Along the right side of a 310 kg tracked slope mower, one member carries four road wheels and passes their load to two slanting frame legs. With lengths measured rearward from a datum near mid-machine and heights from the ground, the 150 mm wheels have their axles at -415, -135, 145 and 425, 110 high, each wheel with its axle stack is 141 mm long and tapped M12 at both ends, the 50 mm wide legs land on the top inner edge, 200 high, at -455 and 380, and the track drive's mount joins the inner side between 413 and 538, 130 to 190 high, while a 50 mm wide tensioner stands on its top from -390 to -115 and a 40 mm post at 10. The tensioner's square tube runs on forward to -480, where two 6 mm bridge plates tie it to the front leg, and a 6 mm bulkhead, 70 deep, is welded in under the top at 340, from wall to wall. A stump can put half the machine, 1,520 N, on one wheel, in mud and stones, and 300 are needed a year.

Four wheels need a wall at each end of their axles and a roof that joins the walls and carries the tensioner and post, so this is a channel, open below, laser-cut and folded from 4 mm S235. It is 150 mm wide outside and 142 inside. A 141 mm wheel slips in, and the axle bolts, in 13 mm holes, draw the walls onto it.

The roof's underside is 196 high, 11 mm above the wheels. The walls reach down to 78 round each axle and rise to 110 between wheels, which lets mud out. The inner wall runs from -490 to 540, past the outer one, to reach the front leg and the drive's mount.

At its shallowest the section has about 16.8 cm³. With 1,520 N in the middle of the 835 mm between legs, it sees 1,520 x 835 / 4 / 16,800 = 19 MPa in bending.

The legs hold only the inner edge, 75 mm from the wheels' middle, so the load also twists the channel, by up to 1,520 x 75 = 114,000 N mm beside a leg. Its torsion constant is (150 + 2 x 86) x 4³ / 3 = 6,870 mm⁴, and the shear 114,000 x 4 / 6,870 = 66 MPa. Together that makes √(19² + 3 x 66²) = 116 MPa, half of S235's 235. The 4 mm are needed for this twist as well as for welding and knocks.

It holds only with the bulkhead and the bridge plates welded in. The bulkhead keeps the section square beside the rear leg. Ahead of -390 the outer wall only holds the front axle, and just the inner wall and 30 mm of roof reach the leg, with 3,160 mm⁴; alone they would see 114,000 x 4 / 3,160 = 144 MPa, past S235's 136 in shear, so the bridge plates lead the twist into the tensioner's closed tube.

The model, in OpenSCAD:

```openscad
// Right beam.

$fn = 96;
eps = 0.01;

AXLE_CLEAR = 13;  // clearance hole for an M12 axle bolt
LUG_H = 18;
CARCASS = 17;
WHEEL_R = 75;
ROLLER_PITCH = 280;
ROLLER_Z = LUG_H + CARCASS + WHEEL_R;
ROLLER_Y = [for (i = [0:3]) -415 + ROLLER_PITCH * i];
BEAM_W = 150;
BEAM_T = 4;
BEAM_TOP = 200;
BEAM_FOOT = 78;
BEAM_NOSE = -490;
BEAM_FRONT = -390;
BEAM_REAR = 470;
BEAM_TAIL = 540;

half = BEAM_W / 2;
bend = 2 * BEAM_T;
seat = 45;

arches = [for (i = [0:len(ROLLER_Y) - 2])
    let (a = ROLLER_Y[i], b = ROLLER_Y[i + 1])
    each [[a + 45, BEAM_FOOT, 30], [a + 85, ROLLER_Z, 30],
          [b - 85, ROLLER_Z, 30], [b - 45, BEAM_FOOT, 30]]];
toe = [ROLLER_Y[0] - 45, BEAM_FOOT, 10];
heel = [BEAM_REAR, BEAM_FOOT, 20];
outer = [[BEAM_FRONT, BEAM_TOP], [BEAM_FRONT, BEAM_TOP - 14], toe, each arches, heel,
         [BEAM_REAR, BEAM_TOP]];
inner = [[BEAM_NOSE, BEAM_TOP], [BEAM_NOSE, ROLLER_Z, 10], toe, each arches, heel,
         [BEAM_TAIL, ROLLER_Z + 10, 20], [BEAM_TAIL, BEAM_TOP]];
plan = [[-half, BEAM_NOSE], [-seat, BEAM_NOSE, 5], [-seat, BEAM_FRONT, 10], [half, BEAM_FRONT],
        [half, BEAM_REAR], [-seat, BEAM_REAR, 10], [-seat, BEAM_TAIL, 5], [-half, BEAM_TAIL]];

function xy(c) = [c[0], c[1]];
function unit(v) = v / norm(v);

// Points of the arc of radius r that rounds corner p between a and b.
function arc(a, p, b, r) =
    let (u = unit(a - p), v = unit(b - p),
         angle = acos(u * v),
         centre = p + unit(u + v) * r / sin(angle / 2),
         start = p + u * r / tan(angle / 2) - centre,
         turn = (180 - angle) * sign(cross(p - a, b - p)),
         n = ceil(abs(turn) * $fn / 360))
    [for (k = [0:n])
        let (w = turn * k / n)
        centre + [start[0] * cos(w) - start[1] * sin(w),
                  start[0] * sin(w) + start[1] * cos(w)]];

// A polygon through corners [u, v]; a third number rounds that corner.
module contour(corners) {
    n = len(corners);
    polygon([for (i = [0:n - 1])
        let (c = corners[i])
        each len(c) == 3
            ? arc(xy(corners[(i + n - 1) % n]), xy(c), xy(corners[(i + 1) % n]), c[2])
            : [c]]);
}

// Folded sheet, open downwards, running along y.
module folded() {
    in = half - BEAM_T;
    foot = BEAM_FOOT - eps;
    translate([0, BEAM_TAIL + eps, 0])
        rotate([90, 0, 0])
            linear_extrude(BEAM_TAIL - BEAM_NOSE + 2 * eps)
                contour([[half, foot], [half, BEAM_TOP, bend],
                         [-half, BEAM_TOP, bend], [-half, foot],
                         [-in, foot], [-in, BEAM_TOP - BEAM_T, BEAM_T],
                         [in, BEAM_TOP - BEAM_T, BEAM_T], [in, foot]]);
}

// Outlines of the two flanges and the top.
module blank() {
    translate([half - bend, 0, 0])
        rotate([90, 0, 90])
            linear_extrude(bend + eps) contour(outer);
    translate([-half - eps, 0, 0])
        rotate([90, 0, 90])
            linear_extrude(bend + eps) contour(inner);
    translate([0, 0, BEAM_TOP - bend])
        linear_extrude(bend + eps) contour(plan);
}

module beam() {
    difference() {
        intersection() {
            folded();
            blank();
        }
        for (y = ROLLER_Y)
            translate([0, y, ROLLER_Z])
                rotate([0, 90, 0])
                    cylinder(d = AXLE_CLEAR, h = 2 * BEAM_W, center = true);
    }
}

mirror([1, 0, 0]) beam();
```
